The first gear after the motor in a small servo runs at about 1,640 rpm with up to 0.022 N m, free on a fixed 1.5 mm steel pin. All heights are above the deck, in mm.

It rests on a boss round the pin, 3.6 across, top at 0.55. The next gear on the pin begins at 4.2.

The motor's pinion, 9 away: 9 teeth, module 0.3, 20 degrees, shift 0.4, tip 3.54, full teeth from 0 to 1.6. Ratio 51:9.

The driven wheel, on the motor's axis: 43 teeth, module 0.35, 25 degrees, shift -0.96, tip 15.28, from 1.9 to 3.7. Ratio 43:9.

Over the motor's pinion hangs a fixed boss, 3.4 across, from 2.4 upwards. The gear must therefore slide in sideways before its pin is pressed in, and stay centred meanwhile. We build 200,000 a year.

Speed matters more than strength here. The 9-tooth pinion carries 22 / 1.56 = 14 N, and I estimate 34 MPa at its roots, so unfilled acetal is strong enough and runs quietly on the pin. It is injection moulded.

The wheel has 51 teeth and is only 0.8 mm thick, which leaves about 0.5 mm to the wheel turning above it. The pinion runs up to 4.1 mm, just short of the next gear, and so shares the pin's end float with it.

For assembly, a ring 0.3 mm deep under the wheel drops over the boss. It is 3.8 mm across inside and flares open, so it finds the boss and holds the gear in place until the pin comes through the 1.55 mm bore. It also stiffens the thin wheel out to 11 mm, and still clears the deck by 0.25 mm. The gate sits in a well in that ring, away from the face that runs.

The part in CadQuery (millimetres):

```python
"""First gear. The ring under its wheel centres it on the deck's boss until the pin is in.

Z is 0 at the wheel's underside. It is drawn 0.6 above the deck, and rests on the boss at 0.55."""

import math
import cadquery as cq

WALL = 1.1
DECK = 1.4
STAGE_1 = dict(module=0.3, pressure_angle=20, face=0.8, wheel=dict(teeth=51, shift=-0.7, tip=15.62, form=14.64))
STAGE_2 = dict(module=0.35, pressure_angle=25, face=1.8, pinion=dict(teeth=9, shift=0.5, tip=4.12, form=2.83))
BOARD_THICK = 0.8
BOARD_Z = WALL + 1
BOARD_TOP = BOARD_Z + BOARD_THICK
MOTOR_LENGTH = 17
MOTOR_FACE = BOARD_TOP + MOTOR_LENGTH
DECK_UNDER = MOTOR_FACE + 0.2
DECK_TOP = DECK_UNDER + DECK
FLOAT, GEAR_GAP = 0.1, 0.5
PIN_CHAMFER = 0.15
GEAR_BORE = 1.55
PIN_BOSS = 3.6
FIRST_Z = DECK_TOP + 0.6
SECOND_Z = FIRST_Z + STAGE_1["face"] + GEAR_GAP
THIRD_Z = SECOND_Z + STAGE_2["face"] + GEAR_GAP
FIRST_WEB_D = 11
PILOT_DEPTH = 0.3
PILOT_PLAY = 0.2
FIRST_GATE = 3.8
GATE_WELL = 1.2
WELL_DEPTH = 0.3


def turn(points, x=0.0):
    """A half section of (radius, z) points, revolved about the upright axis at x."""
    return cq.Workplane("XZ", origin=(x, 0, 0)).polyline(points).close().revolve(360, (0, 0, 0), (0, 1, 0))


def polar(radius, angle):
    return radius * math.cos(angle), radius * math.sin(angle)


def gear_plan(stage, gear, z):
    """Involute teeth with fully round roots. A pinion has a tooth on +X, a wheel a gap."""
    module, teeth, tip, form = stage["module"], gear["teeth"], gear["tip"] / 2, gear["form"] / 2
    alpha, step = math.radians(stage["pressure_angle"]), math.tau / teeth
    pitch = module * teeth / 2
    base = pitch * math.cos(alpha)
    foot = max(base, form)
    thick = module * (math.pi / 2 + 2 * gear["shift"] * math.tan(alpha))
    middle = step / 2 if gear is stage.get("wheel") else 0

    def roll(radius):
        return math.acos(base / max(radius, base))

    def angle(radius, side):
        return middle + side * (thick / (2 * pitch) + math.tan(alpha) - alpha - math.tan(roll(radius)) + roll(radius))

    radii = [foot + (tip - foot) * (k / 4) ** 1.5 for k in range(5)]
    plan = cq.Workplane("XY", origin=(0, 0, z)).moveTo(*polar(form, angle(form, -1)))
    for k in range(teeth):
        up = [polar(r, k * step + angle(r, -1)) for r in radii]
        down = [polar(r, k * step + angle(r, 1)) for r in reversed(radii)]
        if form < base:
            plan = plan.lineTo(*up[0])
        plan = plan.threePointArc(up[1], up[2]).threePointArc(up[3], up[4])
        plan = plan.lineTo(*down[0])
        plan = plan.threePointArc(down[1], down[2]).threePointArc(down[3], down[4])
        if form < base:
            plan = plan.lineTo(*polar(form, k * step + angle(form, 1)))
        plan = plan.tangentArcPoint(polar(form, (k + 1) * step + angle(form, -1)), relative=False)
    return plan.close()


def gate_well(x, z):
    """The dimple that keeps a torn pin gate below the face at height z."""
    r, floor = GATE_WELL / 2, z + WELL_DEPTH
    return turn([(0, z), (r + WELL_DEPTH, z), (r, floor), (0, floor)], x)


height, pilot, web = THIRD_Z - FLOAT / 2 - FIRST_Z, (PIN_BOSS + PILOT_PLAY) / 2, FIRST_WEB_D / 2
wheel = gear_plan(STAGE_1, STAGE_1["wheel"], 0).extrude(STAGE_1["face"])
pinion = gear_plan(STAGE_2, STAGE_2["pinion"], STAGE_1["face"]).extrude(height - STAGE_1["face"])
ring = turn([(pilot, 0), (pilot + PILOT_PLAY, -PILOT_DEPTH), (web, -PILOT_DEPTH), (web + PILOT_DEPTH, 0)])

result = (
    wheel.union(pinion)
    .union(ring)
    .cut(gate_well(FIRST_GATE, -PILOT_DEPTH))
    .faces(">Z")
    .workplane(origin=(0, 0, 0))
    .cskHole(GEAR_BORE, GEAR_BORE + 2 * PIN_CHAMFER, 90)
)
```
